Design the link between an earthed air cylinder and a wafer-lift shaft that is live with RF (13.56 MHz, 1,200 W). 200 a year are needed.

Heights count down from the shaft's lower shoulder, which is 9.45 mm across.
- Below the shoulder the shaft ends in an M8 stud, 12 mm long.
- A return spring surrounds the shaft: 24 mm outside, 2.4 mm wire. Its upper seat is 45 mm above the shoulder, and it is 60 mm long when the lift is down. It is live too, and presses the link down with 65 to 111 N.
- The cylinder's rod is 10 mm across. Its end stands 27 mm below the shoulder and pushes up with up to 190 N over 18 mm.
- The rod must not pull, twist or side-load the shaft.
- Keep at least 10 mm of solid insulation and 20 mm of surface path between live and earthed metal.

The link must insulate, carry a spring and a thread, and stay stiff when warm. PEEK does all of this, and every feature is round, so it is turned from bar.

The upper part is 18 mm across and 15 mm long. It centres the spring, whose inside is 19.2 mm, and ends in a shoulder at the spring's lower seat. The lower part is 26 mm across, so the coils bear fully.

The M8 hole is 14.5 mm deep, which lets the shaft's shoulder seat before the stud reaches the bottom. The rod stands in a plain socket, 11 mm wide and 8 mm deep. With 0.5 mm of play a side and no fastening, it can only push.

Between the threaded hole and the socket 12.5 mm of solid PEEK remain. The surface path from the spring to the socket's mouth is about 28 mm.

The part in FreeCAD (millimetres):

```python
"""Lift coupling."""

import FreeCAD as App
import Part
from FreeCAD import Vector

Z = Vector(0, 0, 1)
COUPLING_SEAT = -10
COUPLING_THREAD = 14.5
COUPLING_L = 30
COUPLING_SOCKET = (11, 8)


def make_lift_coupling():
    """Keeps the RF from the cylinder, and seats the spring. The rod only pushes in its socket, so it doesn't twist the shaft.

    The shaft's shoulder, from which the brief counts, lies at z = 5.
    """
    body = Part.makeCylinder(13, COUPLING_L + COUPLING_SEAT, Z * -COUPLING_L)
    neck = Part.makeCylinder(9, 5 - COUPLING_SEAT, Z * COUPLING_SEAT)
    thread = Part.makeCylinder(8 / 2, COUPLING_THREAD, Z * 5, -Z)
    socket = Part.makeCylinder(COUPLING_SOCKET[0] / 2, COUPLING_SOCKET[1], Z * -COUPLING_L)
    return body.fuse(neck).cut(thread).cut(socket).removeSplitter()


result = make_lift_coupling()
Part.show(result)
```
